Each corner of a stair-climbing robot has a swinging track. This part is the bone inside the track loop.

Datum: sprocket axis; x along the flipper, y up; the track's middle plane.
- Two idlers, at (500, 0) and (157, −90), each on two 6001 bearings (28 × 8 mm). Their discs' rims stand 20 mm either side of the middle.
- A tensioning slide holds the part in a fork with an 8.1 mm gap, starting at x = 206. An M8 bolt at x = 254 and a 6 mm dowel at x = 216 pass through. The fork is 21.9 mm high, round-ended about the bolt. The slide runs in an arm 44 mm high that ends at x = 221; for a change of track, slide and part are drawn back 17 mm toward the sprocket, and the part's body must still clear the arm.
- Guide rails stand on posts with M4 screws, entering square to the track: at (220, −115) and (457, −53) on the lower run, rising 14.7°; at (257, 63) and (498, 40) on the upper run, falling 5.4°.
- 458 N at the tip idler, up or down. Mud, grit and water.
- 240 a year, for left and right corners.

Everything is symmetric about the track's middle plane, so one frame serves all four corners. It starts as a laser-cut blank of 7075-T6 and is milled from both sides to 18 mm. That thickness holds two 8 mm bearings with a 2 mm lip between them.

The narrowest place is the tongue in the fork, 8 mm thick and 20 mm high. The tip load turns about the bolt: 458 × 246 / 38 = 2.97 kN on the dowel. Where the tongue meets the body, 25 mm from the dowel, that makes 74 Nm and 139 MPa. The alloy yields near 500.

The body is an open truss: one member along the lower run, struts to the upper rail's posts, and a boss at each idler. In the lower member both faces are recessed 2.5 mm inside a 4 mm rim, which saves weight where bending stress is low. Round-ended recesses beside the tongue clear the fork's legs.

The model, in CadQuery:

```python
"""Flipper frame. Symmetric about its middle plane, so that one frame serves all four corners."""

import math
import cadquery as cq

TAP_DEPTH = {2: 6, 2.5: 8, 3: 9, 4: 11, 5: 13, 6: 15, 8: 22}
PRESS = 0.02
BEARING = {6203: (17, 40, 12, 24.4), 6001: (12, 28, 8, 17.1)}  # sealed, 2RS: bore, outside, width, over the inner ring
SPROCKET_R = 112
IDLER_R = 65
TIP_IDLER, LOW_IDLER = (500, 0), (157, -90)
FRAME, PIVOT_U, FRAME_U = 18, 254, 241
TONGUE_U = 209
DOWEL_U = 216
TONGUE = 8
SLIDER = (21.9, 19.8)
FRAME_RIM, FRAME_RECESS = 4, 2.5
RAIL_IN = 25
LOW_POSTS = (55, 300)
TOP_POSTS = (250, 492)


def polar(radius, angle, centre=(0, 0)):
    return centre[0] + radius * math.cos(math.radians(angle)), centre[1] + radius * math.sin(math.radians(angle))


def outline(height, *corners):
    """A closed wire at a height, through corners (x, y); a third number rounds the corner, or chamfers it if negative."""
    points, runs = [cq.Vector(*c[:2]) for c in corners], []
    for k, corner in enumerate(corners):
        here, size = points[k], corner[2] if len(corner) > 2 else 0
        back, on = (points[k - 1] - here).normalized(), (points[(k + 1) % len(points)] - here).normalized()
        half = back.getAngle(on) / 2
        leg = size / math.tan(half) if size > 0 else -size
        crown = [here + (back + on).normalized() * (size / math.sin(half) - size)] if size > 0 else []
        runs.append([here + back * leg, *crown, here + on * leg] if size else [here])
    last = runs[0][0]
    path = cq.Workplane("XY", origin=(0, 0, height)).moveTo(last.x, last.y)
    for run in runs:
        if (run[0] - last).Length > 1e-6:
            path = path.lineTo(run[0].x, run[0].y)
        if len(run) == 3:
            path = path.threePointArc(*[(p.x, p.y) for p in run[1:]])
        elif len(run) == 2:
            path = path.lineTo(run[1].x, run[1].y)
        last = run[-1]
    return path.close()


def mirrored(height, *corners):
    """An outline that is symmetric about the x axis, from its upper half."""
    return outline(height, *corners, *[(c[0], -c[1], *c[2:]) for c in reversed(corners)])


def tangents(circles):
    """For circles (x, y, r) in anticlockwise order: the outward direction, in degrees, of the run that leaves each."""
    return [math.degrees(math.atan2(b[1] - a[1], b[0] - a[0]) - math.acos((a[2] - b[2]) / math.dist(a[:2], b[:2])))
            for a, b in zip(circles, circles[1:] + circles[:1])]


WHEELS = ((0, 0, SPROCKET_R), (*LOW_IDLER, IDLER_R), (*TIP_IDLER, IDLER_R))
RUN_WAYS = tangents(WHEELS)


def run_plane(wheel, way, along):
    """A plane on the foot of a guide rail: x along the run from the wheel, the normal outward."""
    x, y, r = WHEELS[wheel]
    return cq.Plane((*polar(r - RAIL_IN, way, (x, y)), 0), (*polar(1, way + along), 0), (*polar(1, way), 0))


LOW_RUN, TOP_RUN = run_plane(1, RUN_WAYS[1], 90), run_plane(0, RUN_WAYS[2], -90)
LOW_RUN_LONG = math.dist(LOW_IDLER, TIP_IDLER)


def beside(run, along, out, corner=0):
    point = run.toWorldCoords((along, 0, out))
    return point.x, point.y, corner


low, top, half = LOW_RUN, TOP_RUN, FRAME / 2
(strut, tip), near, far = TOP_POSTS, -FRAME_RIM, FRAME_RIM - 26

frame = (
    outline(-half, beside(low, -22, 0, 10), beside(low, LOW_RUN_LONG + 20, 0, 10), beside(top, tip + 28, 0, 5), beside(top, tip - 14, 0, 4), beside(low, 328, -26, 8),
            beside(low, 198, -26, 5.5), (300, -10, 5.5), (300, 12, 10), (282, 24, 5.5), beside(top, strut + 14, -7, 3.2), beside(top, strut + 22, -7, 2),
            beside(top, strut + 22, 0, 2), beside(top, strut - 18, 0, 2), beside(top, strut - 18, -7, 2), beside(top, strut - 9, -7, 3.2), (258, 24, 5.5),
            (FRAME_U, 16, 4), (FRAME_U, -22, 8), (272, -66, 7.5), beside(low, 88, -26, 7.5), beside(low, 24, -26, 7.5), beside(low, 22, -62, 20), beside(low, -22, -62, 20))
    .extrude(FRAME)
    .faces("|Z").edges().chamfer(1)
)
tongue = mirrored(-TONGUE / 2, (TONGUE_U, 10, -2), (FRAME_U, 10, 3.2), (FRAME_U, 13.2), (FRAME_U + 2, 13.2)).extrude(TONGUE)
frame = frame.union(tongue)

# slider slot and web recess, on both sides
slot_wide, slot_long = SLIDER[0] + 0.3, PIVOT_U - (FRAME_U - 12)
slot = (
    cq.Workplane("XY", origin=(PIVOT_U - slot_long / 2, 0, TONGUE / 2))
    .slot2D(slot_long + slot_wide, slot_wide)
    .extrude(half - TONGUE / 2)
)
web = outline(half - FRAME_RECESS, beside(low, 30, near, 5.2), beside(low, 322, near, 5.2), beside(low, 322, far, 5.2), beside(low, 196.5, far, 9), (296, -12, 3.2), (250, -21, 3.2), (277, -66, 11),
              beside(low, 89, far, 11), beside(low, 30, far, 5.2)).extrude(FRAME_RECESS)
for pocket in (slot, web):
    frame = frame.cut(pocket).cut(pocket.mirror("XY"))

# bearing seats with lead-in chamfers, either side of a shoulder
seat_r, lead = (BEARING[6001][1] - PRESS / 2) / 2, 0.5
seats = (
    cq.Workplane("XZ")
    .polyline([(0, half), (seat_r + lead, half), (seat_r, half - lead), (seat_r, 1), (12, 1),
               (12, -1), (seat_r, -1), (seat_r, lead - half), (seat_r + lead, -half), (0, -half)])
    .close()
    .revolve(360, (0, 0), (0, 1))
)
for at in (TIP_IDLER, LOW_IDLER):
    frame = frame.cut(seats.translate((*at, 0)))

frame = (
    frame.copyWorkplane(cq.Workplane("XY", origin=(0, 0, half)))
    .pushPoints([(PIVOT_U, 0)]).hole(8.1)
    .pushPoints([(DOWEL_U, 0)]).hole(6 + PRESS)
    .pushPoints([(286, 1)]).hole(16)
    .pushPoints([(271, 15)]).hole(9)
)

# blind threads for the rail posts
for run, posts in ((low, LOW_POSTS), (top, TOP_POSTS)):
    frame = frame.copyWorkplane(cq.Workplane(run)).pushPoints([(s, 0) for s in posts]).hole(4, TAP_DEPTH[4])

result = frame
```
